The belt frame of an enrober weighs 22 kg, stands on the tank's rim and is lifted out for washing. One hand screw holds it down at a lug. The part wanted is the support under that lug.
- The rim is flat stainless sheet, 2 mm thick. Below it is a warm, dry casing that must stay closed.
- The lug is 4 mm thick and has a 6.6 mm hole. Its underside is 56 mm above the rim while the frame stands on the rim.
- The hand screw is M5 and reaches 10 mm below the lug's underside.
- From the hole's axis it is 11 mm to the frame's side plate and about 20 mm, on the other side, to the rim of a turning wheel.
- Someone may tug at the frame before undoing the screw: allow 100 N sideways at the lug.
- Chocolate drips on it, and it is washed in place. Yearly need: 40.

This is a short pillar with a thread in its top. I cut it from 12 mm bright bar in stainless 304, face it on the lathe and weld its foot to the rim. A screw from below would need a hole in the rim, where chocolate and water could enter the casing.

The length is 56 mm, exactly the lug's height. A longer post would lift the frame off the rim, and with a shorter one the screw would bend the lug down.

At 12 mm the post leaves 5 mm to the side plate and about 14 mm to the wheel. A tug of 100 N at the top gives 100 × 56 / 170 = 33 MPa in the post, well under the yield of 304, which is about 210 MPa. The 2 mm rim round the foot is the weaker place. A moment M on a round foot of radius r bends a sheet of thickness t to about 0.9 M / (r t²). If the post stood free, that would be 0.9 × 5600 / (6 × 2²) = 210 MPa, and the rim would begin to yield. With the screw tight, the lug takes part of the moment. If it kept the post's top quite upright, it would take half and leave 105 MPa at the foot. A hand-tight screw on a 4 mm lug gives way a little, so the foot takes more than half: it lies between 105 and 210 MPa, under the yield but with little to spare. So the screw stays tight until the frame is to be lifted out.

The M5 thread is 14 mm deep. The screw uses 10 mm, so it clamps the lug before it reaches the bottom.

The model, in CadQuery:

```python
"""Frame post."""

import cadquery as cq

TAPPED = {5: 14, 6: 16, 8: 20, 10: 25}  # depth of a blind tapped hole
RIM_Z = 865
FRAME_TOP = 925
LUG_T = 4
FRAME_POST_D = 12

FRAME_POST_H = FRAME_TOP - LUG_T - RIM_Z
d = FRAME_POST_D
length = FRAME_POST_H
thread = 5

result = (
    cq.Workplane("XY")
    .circle(d / 2)
    .extrude(length)
    .faces(">Z")
    .workplane()
    .hole(thread, TAPPED[thread])
)
```
